On a robot's dirty-water tank a removable cover closes the filter box, and the fan draws up to 10 kPa in that box. This seal goes between them. The box's rim is a rounded rectangle, 153 × 106 mm with 45 mm corners, and about 2.2 mm wide at the top; the flat inside of the cover comes to rest 2 mm above it. A filter 84 mm across stands inside, centred 23.5 mm from the box's middle along its length. The cover comes off by hand for every cleaning, and the air is damp. 4,000 seals are needed each year.

The seal must close under a light cover that is often removed, so it should be soft: closed-cell foam, which holds the suction and does not soak up the damp, bonded into the cover so that it does not get lost.

At 3 thick in a gap of 2 it is squeezed by a third, but only once the fan runs. Nothing latches the cover, and its weight of about 0.4 N hardly dents the foam. Suction does the work: 10 kPa on about 14,500 mm² pulls the cover down with 145 N, or about 0.15 N/mm² on the rim.

The ring follows the rim's outline and is 4 wide. That covers the 2.2 rim with more than 1.5 to spare on the inside, for a cover that is put on askew. The opening of 145 × 98 still clears the filter by 7 at its nearest point.

The shape is flat with one thickness, so a steel-rule die cuts it from sheet in one stroke.

The model, in CadQuery:

```python
"""Cover gasket, drawn 3 thick as it is before the squeeze. The box's middle is at x -34.5, y -90; z is 0 on the side that meets the rim."""

import cadquery as cq

FAN_AT = (-58, -90)
FILTER_BOX = ((-34.5, FAN_AT[1]), 153, 106, 45)


def filter_box(inset, z, length):
    at, w, h, r = FILTER_BOX
    return (
        cq.Workplane("XY", origin=(*at, z))
        .rect(w - 2 * inset, h - 2 * inset)
        .extrude(length)
        .edges("|Z")
        .fillet(r - inset)
    )


result = filter_box(0, 0, 3).cut(filter_box(4, 0, 3))
```
